At the foot of an aircraft's main leg, a sliding strut must be joined to the wheel's axle. The strut ends in a spigot 51.94 mm in diameter and 79 mm long, below a shoulder that is the datum. An M12 bolt crosses the spigot 40 mm below the shoulder, parallel to the axle. The axle is 48 mm in diameter and is welded in, centred 115 mm below the shoulder. The wheel runs 175 mm to one side and touches the ground 230 mm below the axle. The worst load there is 25 kN upward with 19 kN sideways, both bending the leg the same way. The strut must come off for new seals. Four are needed a year.

A bolted sleeve lets the strut part from the welded axle. I turn it from 42CrMo4, which can be welded to the axle and then hardened with it.

The bore is 52.04 mm and 80 mm deep, so the spigot has 0.1 mm of play and sits over its whole length. Welding and hardening distort a bore, so it is ground afterwards.

The outside is 80 mm, which leaves a 14 mm wall. At the bolt, the load makes 19 × 0.305 + 25 × 0.175 = 10.2 kN·m. If the sleeve took all of it, less the 12.2 mm bolt hole, it would see about 320 MPa. The hardened steel yields near 930.

Below the bore the piece is solid, and a 48.2 mm cross-hole takes the axle. A total length of 155 mm leaves 16 mm of steel under that hole. The lower edge has a 4 mm chamfer.

The part in CadQuery (millimetres):

```python
"""Main socket. On a main slider's foot; its top is z = 0."""

import cadquery as cq

STRUT_D = 90
SOCKET_D = 80
SPIGOT_D = 52
SPIGOT_LONG = {"main": 80, "nose": 64}
SOCKET_LONG = 155
AXLE_DROP = 115
AXLE_D = 48
CLEAR = {3: 3.4, 4: 4.5, 5: 5.5, 6: 6.6, 8: 9, 10: 11, 12: 12.2, 20: 20.2}  # holes for screws

deep = SPIGOT_LONG["main"]
socket = (
    cq.Workplane("XY")
    .circle(SOCKET_D / 2)
    .extrude(-SOCKET_LONG)
    .faces("<Z").edges().chamfer(4)
    .faces(">Z").edges().chamfer(1)
    .faces(">Z").workplane().hole(SPIGOT_D + 0.04, deep)
    .faces(">Z").edges(cq.selectors.RadiusNthSelector(0)).chamfer(0.5)
)
for diameter, z in ((CLEAR[12], -deep / 2), (AXLE_D + 0.2, -AXLE_DROP)):
    socket = socket.cut(
        cq.Workplane("YZ", origin=(0, 0, z)).circle(diameter / 2).extrude(STRUT_D / 2, both=True)
    )

result = socket
```
